Takes heat from the power stage of a robot's drive board into the aluminium plate under it.

- Gap between board and plate: 3.5 mm, set by spacers.
- The area to cool lies within 37 mm of the joint's axis, between x = −15 and 24, and below y = −6.
- Three soldered pins at motor voltage (48 V) come through the board at x = 2.2, y = −11.5, −15 and −18.5.
- Two Ø5.5 spacers stand at radius 34, at 248° and 307°.
- A rubber bush with a Ø17 rim sits on the plate at the axis.
- The board is held by four M3 screws and must not be bent.
- It is laid in by hand and has to stay put while the board goes on.
- 0 to 50 °C outside the joint; 4,500 a year.

Pin ends and solder make the board's underside uneven and live, so the filler has to be soft and insulating. Silicone gap filler of 3 W/mK is both, and it is die cut from sheet.

The sheet is 4 mm thick for a 3.5 mm gap. A squeeze of 0.5 mm, an eighth, wets both faces without bowing the board between its screws.

The outline fills the area to be cooled: 39 mm wide, with an arc of 37 mm radius below. That gives about 10 cm², so the pad's resistance is 0.0035 / (3 × 0.0010) = 1.2 K/W.

A curve of 9.5 mm radius keeps it 1 mm off the bush's rim. The two lower corners are cut away on a 3 mm radius, 0.25 mm clear of the spacers. Spacers and bush show where the pad goes, but the spacers stand loose until the board's screws pass through them. Until then the filler's own tack holds the pad, so it needs no glue.

The part in FreeCAD (millimetres):

```python
"""Large thermal pad."""

import FreeCAD as App
import Part
from FreeCAD import Vector

PAD = 4
BOARD_ANGLES = (72, 148, 248, 307)
BUSH_RIM = 1


class Large:
    """J1 and J2: strain wave gear of size 25."""

    tube_bore = 15
    board_screw_r, pad = 34, (-15, 24, -6, 37)  # pad: left, right, top, radius


def disc(r):
    return Part.Face(Part.Wire(Part.makeCircle(r)))


def slot(length, width):
    """A slot along x, centred on the origin; its length is between the centres of its ends."""
    x, r = length / 2, width / 2
    a, b, c, d = Vector(-x, -r, 0), Vector(x, -r, 0), Vector(x, r, 0), Vector(-x, r, 0)
    edges = [
        Part.LineSegment(a, b).toShape(),
        Part.Arc(b, Vector(x + r, 0, 0), c).toShape(),
        Part.LineSegment(c, d).toShape(),
        Part.Arc(d, Vector(-x - r, 0, 0), a).toShape(),
    ]
    return Part.Face(Part.Wire(edges))


def thermal_pad_outline(s):
    """It leads the bridge's heat from the drive board into the carrier; two spacers and the bush show its place."""
    left, right, top, r = s.pad
    outline = disc(r).common(Part.makePlane(right - left, 2 * r, Vector(left, top - 2 * r, 0)))
    outline = outline.cut(disc(s.tube_bore / 2 + BUSH_RIM + 1))
    for angle in BOARD_ANGLES[2:]:
        place = slot(10, 6).translated(Vector(s.board_screw_r + 5, 0, 0))
        outline = outline.cut(place.rotated(Vector(0, 0, 0), Vector(0, 0, 1), angle))
    return max(outline.Faces, key=lambda f: f.Area)


result = thermal_pad_outline(Large).extrude(Vector(0, 0, PAD))
Part.show(result)
```
